A toy rover's sprung wheel carrier needs a skid plate that closes the frame from below and holds the carrier in. All sizes are from the underside of the carrier's deck at rest, midway between the axles; x forward, z up.

- Two posts, 4 mm thick and threaded M2, end at z 0, y ±6.3. The pan heads are 4 × 1.6 mm.
- The frame's underside is at z 5.2. A well 0.9 deep in it is 16.4 wide from x -16.3 to 13, then 9 wide to x 18.5.
- The deck rests at z 0. Axle tubes, 3.8 mm thick, lie at x ±9, z 1.2, from y 6 to 11.8 each side. Bare 2 mm axles cross between them. Along each side a rail as deep as the tubes joins them, from y 10.2 to 11.8, so between the axles the plate must stay inside y ±10.2.
- The plate moves with the frame, 2.5 mm down. The road is at z -6.8, with 1 mm steps.
- Wheels begin at y ±12.
- Loads: 67 N down through the deck; a 0.91 m drop.
- It must not go on backwards. Make 20,000 a year.

The plate takes knocks from the road and adds weight low down, so it is die-cast in zinc, with a 1.2 mm floor. The tubes hang 0.7 mm below the deck, so the floor is cut away beside them. This leaves a spine 11.2 mm wide between the tubes and a full-width seat 13.2 mm long under the deck.

A sloping lip at each end, 1.4 mm thick, closes the gap to the frame. The lips stop 0.25 mm short, because the posts are the seat and the screws must pull up against them alone. Tongues on the lips enter the frame's well. The front one is 8.5 mm wide and the rear one 16, so turned round the wide one lands beside the narrow bay.

Cups 1.7 mm deep surround the screw heads, which end 0.1 mm inside. The cups reach z -2.9. With the body pressed down that leaves 1.4 mm to the road, enough for a 1 mm step.

The model, in CadQuery:

```python
"""Lower chassis. A skid plate with a lip at each end. Its floor is the suspension's rebound stop."""

from math import radians, tan
import cadquery as cq

DRAFT = 1
UPPER_Z = 12
CHASSIS_W = 19
END_ANGLE = 23.5
CAST_R = 0.5
WELL_FRONT = 18.5
WELL_REAR = -16.3
BAY_W = 9
POST_Y = 6.3
FLOOR_Z = 6.8
FLOOR_T = 1.2
FLOOR_HALF = 11  # the level part of the floor
LIP_FRONT = 16.7  # the lip's lower edge, level with the floor's top
LIP_REAR = -14.5
LIP_T, LIP_R = 1.5, 0.4
LIP_GAP = 0.25  # the posts are the seat, so the lips stay clear
LIP_H = UPPER_Z - FLOOR_Z - LIP_GAP
SPINE_W, SEAT_HALF = 11.2, 6.6  # what the cut-outs for the axle tubes leave of the floor
TONGUE_W, TONGUE_T, TONGUE_H, TONGUE_PLAY = 16, 0.8, 0.85, 0.25
CUP_D, CUP_BORE, CUP_H, CUP_HOLE = 6.1, 4.6, 1.7, 2.4  # round the screw heads


def rise(length, angle):
    return length * tan(radians(angle))


def lower_chassis_top():
    """The upper side of the lower chassis in side view, from the rear lip to the front one."""
    flare, knee = rise(LIP_H, END_ANGLE), rise(FLOOR_T, END_ANGLE)
    return [
        (LIP_REAR + LIP_T - flare, LIP_H),
        (LIP_REAR + LIP_T - knee, FLOOR_T),
        (-FLOOR_HALF, 0),
        (FLOOR_HALF, 0),
        (LIP_FRONT - LIP_T + knee, FLOOR_T),
        (LIP_FRONT - LIP_T + flare, LIP_H),
    ]


flare, top = rise(LIP_H, END_ANGLE), lower_chassis_top()
tray = (
    cq.Workplane("XZ")
    .polyline([
        *reversed(top),
        (LIP_REAR - flare, LIP_H),
        (LIP_REAR, 0),
        (-FLOOR_HALF, -FLOOR_T),
        (FLOOR_HALF, -FLOOR_T),
        (LIP_FRONT, 0),
        (LIP_FRONT + flare, LIP_H),
    ])
    .close()
    .extrude(CHASSIS_W, both=True)
    .edges("|Y")
    .filter(lambda e: e.Center().z < LIP_H - 1)
    .fillet(CAST_R)
)

floor = cq.Workplane("XY", origin=(0, 0, -FLOOR_T))
plan = floor.rect(4 * LIP_FRONT, CHASSIS_W - 2 * rise(FLOOR_T, 2 * DRAFT)).extrude(UPPER_Z, taper=-DRAFT)
tray = tray.intersect(plan)
for x0, x1 in ((SEAT_HALF, LIP_FRONT - LIP_T), (LIP_REAR + LIP_T, -SEAT_HALF)):
    notches = (
        cq.Sketch()
        .push([((x0 + x1) / 2, s * (SPINE_W + CHASSIS_W) / 2) for s in (1, -1)])
        .rect(x1 - x0, CHASSIS_W)
        .reset()
        .vertices()
        .fillet(2 * CAST_R)
    )
    tray = tray.cut(floor.placeSketch(notches).extrude(UPPER_Z, taper=DRAFT))

# Blends down both sides of each lip
lips = [
    (x + way * flare / 2, side * CHASSIS_W / 2, LIP_H / 2)
    for x, way in ((LIP_FRONT, 1), (LIP_REAR, -1))
    for side in (1, -1)
]
tray = tray.newObject([tray.edges(cq.selectors.NearestToPointSelector(p)).val() for p in lips]).fillet(LIP_R)

# Tongues that enter the well of the upper chassis; turned round, the wide one lands beside the bay
for x, width in (
    (WELL_FRONT - TONGUE_PLAY - TONGUE_T / 2, BAY_W - 2 * TONGUE_PLAY),
    (WELL_REAR + TONGUE_PLAY + TONGUE_T / 2, TONGUE_W),
):
    tongue = cq.Workplane("XY", origin=(x, 0, LIP_H)).rect(TONGUE_T, width).extrude(TONGUE_H, taper=8 * DRAFT)
    tray = tray.union(tongue)

# Cups round the screw heads
for y in (-POST_Y, POST_Y):
    rim, seat = cq.Vector(0, y, -FLOOR_T - CUP_H), cq.Vector(0, y, -FLOOR_T)
    cup = cq.Solid.makeCone(CUP_D / 2 - rise(CUP_H, 2 * DRAFT), CUP_D / 2, CUP_H, rim)
    bore = cq.Solid.makeCone(CUP_BORE / 2, CUP_BORE / 2 - rise(CUP_H, 4 * DRAFT), CUP_H, rim)
    hole = cq.Solid.makeCone(CUP_HOLE / 2, CUP_HOLE / 2 + rise(FLOOR_T, 4 * DRAFT), FLOOR_T, seat)
    tray = tray.union(cq.Workplane(obj=cup)).cut(cq.Workplane(obj=bore)).cut(cq.Workplane(obj=hole))

result = tray
```
